Two hydraulic hoses feed a motor that travels up and down a subsea saw. Above their free loops they must be held clear of the pipe being cut.

- Hoses: 25 mm outside, 36 mm apart, in a bought split clamp 67 mm long, 30 mm wide and 37 mm high. One M8 × 55 bolt goes through clamp and a 5 mm cover.
- Support: the flat side of an upright steel rib, to weld to. The clamp's bolt is 108 mm out from that side.
- The hoses' centres run 48 mm in front of the frame's plate, which limits the depth behind the clamp to 29.5 mm.
- Allow 500 N in any direction for drag or a snagged loop.
- Seawater; four a year.

The clamp needs a flat seat and one thread, 108 mm from the rib. A straight arm of S355 plate does both and welds directly to the rib.

The bolt has 55 − 42 = 13 mm left below clamp and cover, so 12.7 mm plate uses all of it as thread. Behind the arm, 17 mm stay free to the frame.

The arm is 44 mm wide, which gives the 30 mm clamp a border of 7 mm on each side. It runs 37.5 mm past the bolt, 4 mm beyond the clamp's end. Across its thin direction, 500 N at 108 mm gives 54 Nm and 46 MPa.

It is laser cut. The free corners are rounded to 8 mm in outline. The laser leaves the rims of both faces sharp, and the hoses pass only 6 mm in front of the arm, so that one that swings against a sharp rim can be cut. All outer rims but those at the weld are therefore ground to a radius of 2 mm before the arm is welded on and painted. The clamp's end stays 2 mm clear of the radius, so its whole seat is flat. The M8 hole is tapped after welding.

The model, in CadQuery:

```python
"""Hose guide. An arm on the slot's rib, for the split clamp that holds the motor's hoses above their loops. Its origin is the clamp's bolt."""

import cadquery as cq

T13 = 12.7
V_TOP = (150, 502)
SLOT_X = V_TOP[0]
HOSE_CLAMP = (67, 30, 37)
HOSE_CLAMP_AT, HOSE_GUIDE_W = (-258, -48, 800), 44  # the hoses' loops roll beside the largest pipe, not over it
HOSE_GUIDE_RIM = 2  # ground, so that a hose that swings against the arm isn't cut

x0, x1 = -HOSE_CLAMP[0] / 2 - 4, -SLOT_X - HOSE_CLAMP_AT[0]

piece = (
    cq.Workplane("XY", origin=(x0, 0, 0))
    .box(x1 - x0, HOSE_GUIDE_W, T13, centered=(False, True, False))
    .edges("|Z and <X")
    .fillet(8)
    # The last rim of each face is the one at the weld
    .faces("|Z")
    .edges("not >X")
    .fillet(HOSE_GUIDE_RIM)
    .faces(">Z")
    .workplane(origin=(0, 0, 0))
    .hole(8)
)

result = piece
```
